Inside a robot's wrist neck this hollow shaft passes 22 N m at about 4,000 rpm to a mitre gear, while a 15 mm shaft turns inside it. Distances are in mm, rearward from the point where the wrist axes cross.

- Front end at 31: takes the inner shaft's thrust bearing, 15 × 28.
- Mitre gear: bore 30, back face 43, then a 1 mm shim; key 4 wide, 12 long.
- Ball bearings: 30 × 62 × 16 from 44; 30 × 72 × 19 from 182, with a circlip behind.
- Oil seal: 30 bore, 205 to 215.
- Inner needle bearings: 21 outside, 12 long, from 32 and 340; a 21 × 4 seal behind the second.
- Drive: external spline, module 0.5, 48 teeth, entering from the rear between 367 and 391.

400 a year.

The shaft is 360 mm long and hollow throughout, so I start from drawn 42CrMo4 tube and save the deep drilling.

The bore is 20 mm, which leaves 2.5 mm round the inner shaft. Both ends open to 21 mm for the needle bearings. The step at 44 mm stops the front one.

Outside, the middle is 36 mm across from 60 to 182 mm. Its two ends are the shoulders of the ball bearings. The seats either side are ground to 30 mm with 0.012 mm of interference, and the seal's lip runs on the same ground surface. At 4,000 rpm the lip sees 6.3 m/s, which calls for about 55 HRC, and the tube has only about 30. So the surface from 205 to 215 mm, clear of the circlip's groove, is induction-hardened to 55 HRC, 1 mm deep, before it is ground. Behind the seal the shaft drops to 29 mm, so the bearing and seal slide freely that far. For the rest the bearing is warmed by 80 °C, which opens it by about 0.03 mm and spares the lip's track.

The rear end has a splined socket 24 mm long. Just under 2 mm of wall is left round its teeth, but 22 N m puts only about 10 MPa of shear there. The bore behind is only 21 mm, so no broach can pass and the teeth must be shaped. Against a plain step the cutter would have no room to run out, so they end at a groove 25.6 mm across, from 362 to 367 mm. That leaves 1.7 mm of wall, at about 12 MPa, and all 24 mm of the drive's spline engage. The keyway is open at the front, so the key slides in from there before the gear.

CAD program (build123d, mm):

```python
"""A5 bevel shaft."""

import math
from functools import cache
from build123d import *

FORE = 1200
CLEAR = {3: 3.4, 4: 4.5, 5: 5.5, 6: 6.6, 8: 9, 10: 11, 12: 13.5, 16: 17.5, 24: 25}
SHAFT_KEY = {3: (12, 1.8, 1.4), 4: (12, 2.5, 1.8), 5: (12, 3, 2.3), 8: (28, 4, 3.3)}  # DIN 6885 B by width: length, depth in shaft and hub; hollow shafts take a smaller key
SHRINK = {15: 0.03, 25: 0.05, 35: 0.06, 45: 0.08, 122: 0.09}  # interference on ground seats by diameter: twice their tolerance
SNUG = 0.012  # interference of bearings and keyed gears that shoulders and rings hold
PLAY, RUNNING = 0.05, 0.03  # clearance of pilots and slip fits; of needles on their shaft
GAUGE = 10
SQUEEZED = {2: 1.55, 3: 2.3}  # room of an O-ring by its cord: 23% squeeze
SNAP_RING, SNAP_GROOVE, SHIM_T = {15: (14.4, 17.9, 1.2), 25: (24.4, 28.4, 1.2)}, 1.3, 1  # SW 15 and SW 25
NOTCH = (8, 6, 12, 4)
TUBE_D, TUBE_BORE, TUBE_L = 104, 96, 215
BALANCER_Y = 255
PIN_D = 45
PIN_SEAT = 222
EYE_W = 32
EYE_AT = BALANCER_Y - PIN_SEAT - EYE_W / 2
CAP_T, CAP_NIP = 10, 0.5  # the pin ends short of the inner ring, so the cap clamps that on the shoulder
GEAR_W = 12
SHAFT = {"A4": (35, 28, 717), "A5": (25, 19.3, 833), "A6": (15, 0, 798)}  # diameter, bore, x of the front end
SPLINE = {"A4": (0.6, 56), "A5": (0.5, 48), "A6": (0.5, 24)}  # module and teeth of their couplings, which are packed with MoS2 paste
SPLINE_L, SPLINE_RELIEF, RELIEF_R, SOCKET_L = 24, 12, 1, 26  # the couplings float, for the forearm grows more than the shafts when warm
BACKLASH, SPLINE_PLAY = 0.1, 0.05
GEAR_KEY = {"A1": 8, "A4": 3, "A5": 3, "A6": 5, "cross": 5}  # the keyways of A4 and A5 are filled with sealant
NECK_SEAT = 188
CARRIER_RING = (64, 109, 10)  # one steel washer under all screws of the A4 carrier, on a milled seat: 125 MPa on the aluminium, and 3.9 kN m by friction
NECK_BEARING = 182
GEAR_FACE = -96
GEAR_FLOOR = -64
CARTRIDGE_D, CARTRIDGE_T, CARTRIDGE_PILOT, CARTRIDGE_Y = 80, 6, 56, -44
CARTRIDGE_SEAL = 76  # the upper cartridge passes out of the oil room: an O-ring lies on this step of its flange, and its screws have sealing rings
MITRE = {"A5": (57.5, 9, 30, 24, 43, 40), "A6": (38, 8, 15, 13, 27, 26)}  # pitch circle, face, bore, hub from, hub to, hub
MITRE_KEY = {"A5": 4, "A6": 5}
THRUST = (15, 28, 4)
MITRE_KEY_END = MITRE["A6"][3] + SHAFT_KEY[MITRE_KEY["A6"]][0]
FLANGE_D = 190
FLANGE_PILOT = 100
REDUCER = {
    "A1": ((380, -30, 62), (440, 30), (24, 410, 12), (340, -30, 70, 124), (24, 308, 12)),
    "A2": ((330, -32, 78), (395, 30), (24, 365, 12), (290, -32, 92, 50), (18, 235, 16)),
    "A3": ((270, -26, 54), (322, 18), (36, 298, 10), (230, -26, 66, 32), (24, 190, 12)),
    "A4": ((160, -56, 40), (196, 16), (24, 180, 8), (130, -56, 54, 50), (12, 90, 10)),
    "A5": ((160, -40, 34), (214, 18), (36, 194, 6), (124, -50, 38, 36), (10, 96, 12)),
    "A6": ((156, -23, 20), (190, 16), (16, 174, 8), (130, -23, 27, 22), (12, 80, 10)),
}
BEARING = {
    "6001": (12, 28, 8), "6002": (15, 32, 9), "6206": (30, 62, 16), "6306": (30, 72, 19), "6905": (25, 42, 9), "6906": (30, 47, 9), "6907": (35, 55, 10),
    "16010": (50, 80, 10), "30202": (15, 35, 11.75), "HK1512": (15, 21, 12), "HK152012": (15, 20, 12), "GE45": (45, 68, 32),
}


def polar(r, angle):
    return r * math.cos(math.radians(angle)), r * math.sin(math.radians(angle))


def plane(origin, z, x=None):
    return Plane(origin=origin, z_dir=z, x_dir=x or ((0, 1, 0) if abs(z[0]) > 0.9 else (1, 0, 0)))


def level(z, x=0, y=0):
    return plane((x, y, z), (0, 0, 1))


def corners(points):
    """An outline's corners, with those that carry a third number chamfered by it."""
    out = []
    for before, p, after in zip([points[-1], *points], points, [*points[1:], points[0]]):
        here = Vector(p[0], p[1])
        ways = [(Vector(q[0], q[1]) - here).normalized() * p[2] for q in (before, after)] if len(p) > 2 else [Vector()]
        out += [((here + way).X, (here + way).Y) for way in ways]
    return out


def radii(profile):
    """A turned profile of (diameter, z[, chamfer]) as (radius, z)."""
    return corners([(p[0] / 2, *p[1:]) for p in profile])


def outline(points, z=0.0):
    """A face through points (x, y[, corner radius])."""
    area = sum(p[0] * q[1] - p[1] * q[0] for p, q in zip(points, [*points[1:], points[0]]))
    face = Face(Wire.make_polygon([(p[0], p[1], z) for p in points[:: 1 if area > 0 else -1]]))
    for x, y, r in (p for p in points if len(p) > 2):
        face = face.fillet_2d(r, [face.vertices().sort_by_distance((x, y, z))[0]])
    return face


def turn(profile, on=Plane.XY, mode=Mode.ADD):
    """Feature: revolves a profile of (diameter, z[, chamfer])."""
    revolve(on * Face(Wire.make_polygon([(r, 0, z) for r, z in radii(profile)])), Axis(on.origin, on.z_dir), mode=mode)


def pad(face, on, height, taper=0, mode=Mode.ADD):
    """Feature: extrudes a face that is drawn on a plane."""
    extrude(on * face, abs(height), dir=on.z_dir * math.copysign(1, height), taper=taper, mode=mode)


def spur(module, teeth):
    """The face of an involute spur gear, a tooth on +x."""
    r = module * teeth / 2
    base, root, tip = r * math.cos(math.radians(20)), r - 1.25 * module, r + module
    involute = lambda q: math.tan(a := math.acos(min(1, base / q))) - a
    half = lambda q: math.degrees((math.pi * module / 2 - BACKLASH) / (2 * r) + involute(r) - involute(q))
    start, edges = max(base, root), []
    flank = [start + (tip - start) * f for f in (0, 0.4, 1)]
    for k in range(teeth):
        a, step = 360 * k / teeth, 360 / teeth
        for side in (-1, 1):
            edges.append(Edge.make_three_point_arc(*(polar(q, a + side * half(q)) for q in flank)))
            if start > root:
                edges.append(Edge.make_line(polar(root, a + side * half(start)), polar(start, a + side * half(start))))
        edges.append(Edge.make_three_point_arc(polar(tip, a - half(tip)), polar(tip, a), polar(tip, a + half(tip))))
        edges.append(Edge.make_three_point_arc(polar(root, a + half(start)), polar(root, a + step / 2), polar(root, a + step - half(start))))
    return Face(Wire.combine(edges)[0])


def teeth_on(module, teeth, z0, z1):
    """Feature: cuts the tooth spaces into a turned blank."""
    pad(Face(Wire.make_circle(module * (teeth / 2 + 2)), [spur(module, teeth).outer_wire()]), level(z0 - 1), z1 - z0 + 2, mode=Mode.SUBTRACT)


NECK_END = NECK_SEAT + 28
NECK_CIRCLIP = NECK_BEARING + BEARING["6306"][2]
IDLER_SHANK = 14


def tip_d(module, teeth):
    return module * (teeth + 2)


def key_floor(shaft, key):
    return shaft / 2 - SHAFT_KEY[key][1]


def key_seats(spans):
    """Feature: keyways in a shaft, each (diameter, key, z where the cutter starts, z where the key ends)."""
    for shaft, key, start, end in spans:
        pad(Face(Edge.make_line((start, 0), (end, 0)).offset_2d(key / 2)), plane((key_floor(shaft, key), 0, 0), (1, 0, 0), (0, 0, 1)), key, mode=Mode.SUBTRACT)


def ring_groove(d, z, way):
    """Points of a rising profile: the groove of a snap ring that bears on the face at z and lies that way from it."""
    z0, z1 = sorted((z, z + way * SNAP_GROOVE))
    return [(d, z0), (SNAP_RING[round(d)][0], z0), (SNAP_RING[round(d)][0], z1), (d, z1)]


CROSS_D = MITRE["A6"][2]


def spline_profile(axis, end, way):
    """From the end of a shaft: the blank of its spline, and the relief where the hob runs out."""
    module, teeth = SPLINE[axis]
    tip, neck = tip_d(module, teeth), round(module * (teeth - 2.5) - 0.2, 1)
    return [(tip, end, 0.5), (tip, end + way * SPLINE_L), (neck, end + way * SPLINE_L), (neck, end + way * (SPLINE_L + SPLINE_RELIEF))]


def socket_outline(axis):
    """The section of the socket for a spline: eight points a tooth."""
    module, teeth = SPLINE[axis]
    r, base = module * teeth / 2, module * teeth / 2 * math.cos(math.radians(20))
    involute = lambda q: math.tan(a := math.acos(min(1, base / q))) - a
    flank = [(q, math.degrees((math.pi * module / 2 - BACKLASH + SPLINE_PLAY) / (2 * r) + involute(r) - involute(q))) for q in (r + k * module for k in (-0.85, -0.3, 0.35, 1.15))]
    return [polar(q, 360 * k / teeth + side * half) for k in range(teeth) for side in (-1, 1) for q, half in flank[::-side]]


def socket(axis, on):
    """Feature: a splined socket."""
    pad(outline(socket_outline(axis)), on, -SOCKET_L, mode=Mode.SUBTRACT)


def round_relief(piece, axis, end, way):
    """Feature: rounds both corners of a spline's relief."""
    *_, (d, z0), (_, z1) = spline_profile(axis, end, way)
    fillet([e for e in piece.edges().filter_by(GeomType.CIRCLE) if abs(e.radius - d / 2) < 0.01 and min(abs(e.arc_center.Z - z) for z in (z0, z1)) < 0.01], RELIEF_R)


SOCKET_END = {axis: FORE - SHAFT[axis][-1] + SPLINE_L for axis in ("A5", "A6")}  # rear ends of the bevel shafts, from the wrist centre
NOSE = MITRE["A6"][4] + THRUST[2]  # of the A5 bevel shaft, which carries the thrust of the A6 one
NEEDLES = (NOSE + 1, SOCKET_END["A5"] - SOCKET_L - 25)
NEEDLE_RING = NEEDLES[1] + BEARING["HK1512"][2] + 0.1
RUN_OUT = (25.6, SOCKET_END["A5"] - SPLINE_L - 5, SOCKET_END["A5"] - SPLINE_L)  # groove for the cutter that shapes the A5 shaft's socket: diameter, from, to
IDLER_SEAT = BEARING["6001"][0] + 0.01  # k5
IDLER_END = GEAR_FLOOR - GEAR_FACE - 0.5
JOURNAL_D = BEARING["16010"][0] - RUNNING
GAUGE_PIN = 4
GAUGE_STROKE = 4.5
SPRING_FLOOR = 2
PIN_CLIPS = (-9.65, 15)
MITRE_FRONT, CROSS_GEAR_Z = MITRE["A6"][3] + CARTRIDGE_Y, 27  # on the cross shafts
CONES = (MITRE["A6"][4] + SHIM_T + CARTRIDGE_Y, 20 - BEARING["30202"][2])  # where their taper roller bearings start, back to back
CROSS_ENDS = (MITRE_FRONT - 3, CROSS_GEAR_Z + GEAR_W + 3)
KEY_SEATS = {
    "A5 bevel shaft": [(MITRE["A5"][2], MITRE_KEY["A5"], NOSE, MITRE["A5"][4])], "A6 bevel shaft": [(CROSS_D, MITRE_KEY["A6"], MITRE["A6"][3] - 3, MITRE_KEY_END)],
    "Cross shaft": [(CROSS_D, MITRE_KEY["A6"], CROSS_ENDS[0], MITRE_KEY_END + CARTRIDGE_Y), (CROSS_D, GEAR_KEY["cross"], CROSS_ENDS[1], CROSS_GEAR_Z)],
}
PROFILE = {
    # The A5 shaft is induction-hardened to 55 HRC under the lip of its oil seal, from 205 to 215, and then ground
    "A5 bevel shaft": [(21 - SNUG, NOSE, 0.5), (30 + SNUG, NOSE, 0.5), (30 + SNUG, 60), (36, 60, 0.5), (36, NECK_BEARING, 0.5), (30 + SNUG, NECK_BEARING), (30 + SNUG, NECK_CIRCLIP), (28.6, NECK_CIRCLIP), (28.6, NECK_CIRCLIP + 1.6),
                       (30 + SNUG, NECK_CIRCLIP + 1.6), (30 + SNUG, NECK_END + 1), (29, NECK_END + 4), (29, SOCKET_END["A5"], 0.5),
                       (23, SOCKET_END["A5"]), (23, RUN_OUT[2]), (RUN_OUT[0], RUN_OUT[2]), (RUN_OUT[0], RUN_OUT[1]), (21 - SNUG, RUN_OUT[1], 0.4), (21 - SNUG, NEEDLES[1]), (20, NEEDLES[1]), (20, NEEDLES[0] + 12), (21 - SNUG, NEEDLES[0] + 12)],
    "A6 bevel shaft": [(0, MITRE["A6"][3] - 3), (CROSS_D + SNUG, MITRE["A6"][3] - 3, 0.5), *ring_groove(CROSS_D + SNUG, MITRE["A6"][3], -1), (CROSS_D + SNUG, MITRE["A6"][4]), (CROSS_D - RUNNING, MITRE["A6"][4]), *ring_groove(CROSS_D - RUNNING, NEEDLE_RING, 1),
                       (CROSS_D - RUNNING, SOCKET_END["A6"] - SPLINE_L - SPLINE_RELIEF), *spline_profile("A6", SOCKET_END["A6"], -1)[::-1], (0, SOCKET_END["A6"])],
    "Cross shaft": [(0, CROSS_ENDS[0]), (CROSS_D + SNUG, CROSS_ENDS[0], 0.5), *ring_groove(CROSS_D + SNUG, MITRE_FRONT, -1), *ring_groove(CROSS_D + SNUG, CROSS_GEAR_Z + GEAR_W, 1), (CROSS_D + SNUG, CROSS_ENDS[1], 0.5), (0, CROSS_ENDS[1])],
    # The journal slides in the fork's bearing, so the A5 reducer alone locates the swing frame
    "Bearing cartridge": [(35 - SNUG, CONES[0], 0.5), (JOURNAL_D, CONES[0], 2.5), (JOURNAL_D, 4), (CARTRIDGE_PILOT - PLAY, 4, 0.5), (CARTRIDGE_PILOT - PLAY, 20 - CARTRIDGE_T),
                          (CARTRIDGE_SEAL, 20 - CARTRIDGE_T), *((d, 20 - CARTRIDGE_T + SQUEEZED[2]) for d in (CARTRIDGE_SEAL, CARTRIDGE_D)), (CARTRIDGE_D, 20, 1),
                          (35 - SNUG, 20, 0.5), (35 - SNUG, CONES[1]), (30, CONES[1]), (30, CONES[0] + BEARING["30202"][2]), (35 - SNUG, CONES[0] + BEARING["30202"][2])],
    "Idler pin": [(0, -13.5), (IDLER_SHANK + 0.02, -13.5, 0.5), (IDLER_SHANK + 0.02, 0), (17, 0), (17, 6), (IDLER_SEAT, 6), (IDLER_SEAT, 24), (11.5, 24), (11.5, 25.1), (IDLER_SEAT, 25.1), (IDLER_SEAT, IDLER_END, 0.5), (0, IDLER_END)],  # captive under the side cover
    "Balancer pin": [(0, -50), (PIN_D + SHRINK[PIN_D], -50, 1), (PIN_D + SHRINK[PIN_D], 0), (58, 0, 0.5), (58, EYE_AT, 0.5), (PIN_D + SNUG, EYE_AT), (PIN_D + SNUG, EYE_AT + EYE_W - CAP_NIP, 1), (0, EYE_AT + EYE_W - CAP_NIP)],
    "Pin cap": [(CLEAR[12], 0), (58, 0, 0.5), (58, CAP_T, 1.5), (CLEAR[12], CAP_T)],
    "Carrier washer": [(d, z, 0.5) for d, z in ((CARRIER_RING[0], 0), (CARRIER_RING[1], 0), CARRIER_RING[1:], CARRIER_RING[::2])],
    "Cable tube": [(TUBE_BORE, 8 - TUBE_L, 1.5), (TUBE_D - 4 * PLAY, 8 - TUBE_L, 1), (TUBE_D - 4 * PLAY, 0), (134, 0), (134, 8, 1), (TUBE_BORE, 8, 3)],
    # Mastering: a gauge on the cartridge presses the pin on the next link, and the axis is at its mark where the pin lies deepest in the notch
    "Gauge cartridge": [(GAUGE_PIN, -9), (GAUGE, -9, 1), (GAUGE, -3), (7.7, -3), (7.7, 0), (18, 0, 0.5), (18, 6, 1), (13, 6), (13, 20, 1), (8, 20), (8, PIN_CLIPS[1] - GAUGE_STROKE), (5.8, PIN_CLIPS[1] - GAUGE_STROKE), (5.8, SPRING_FLOOR), (GAUGE_PIN, SPRING_FLOOR)],
    "Gauge pin": [(0, -14), (0.6, -14), (GAUGE_PIN - PLAY, -12.3), *(p for z in PIN_CLIPS for p in ((GAUGE_PIN - PLAY, z), (3.2, z), (3.2, z + 0.65), (GAUGE_PIN - PLAY, z + 0.65))), (GAUGE_PIN - PLAY, 22, 0.3), (0, 22)],
    "Gauge notch": [(0, -NOTCH[1]), (NOTCH[0] + 0.02, -NOTCH[1], 0.5), (NOTCH[0] + 0.02, 0), (NOTCH[2], 0), (NOTCH[2], NOTCH[3], 0.5), (0, NOTCH[3])],
    "Tool flange": [(0, -27), (REDUCER["A6"][3][0], -27), (REDUCER["A6"][3][0], -30, 0.5), (146, -30, 1), (146, -18), (FLANGE_D, -18, 1), (FLANGE_D, 0, 1), (FLANGE_PILOT, 0, 1), (FLANGE_PILOT, -8), (0, -8)],
}


@cache
def make_bevel_shaft(axis):
    with BuildPart() as shaft:
        turn(PROFILE[f"{axis} bevel shaft"])
        key_seats(KEY_SEATS[f"{axis} bevel shaft"])
        if axis == "A6":
            round_relief(shaft, axis, SOCKET_END[axis], -1)
            teeth_on(*SPLINE[axis], SOCKET_END[axis] - SPLINE_L, SOCKET_END[axis])
        else:
            socket(axis, level(SOCKET_END[axis]))
    return shaft.part


result = make_bevel_shaft('A5')
```
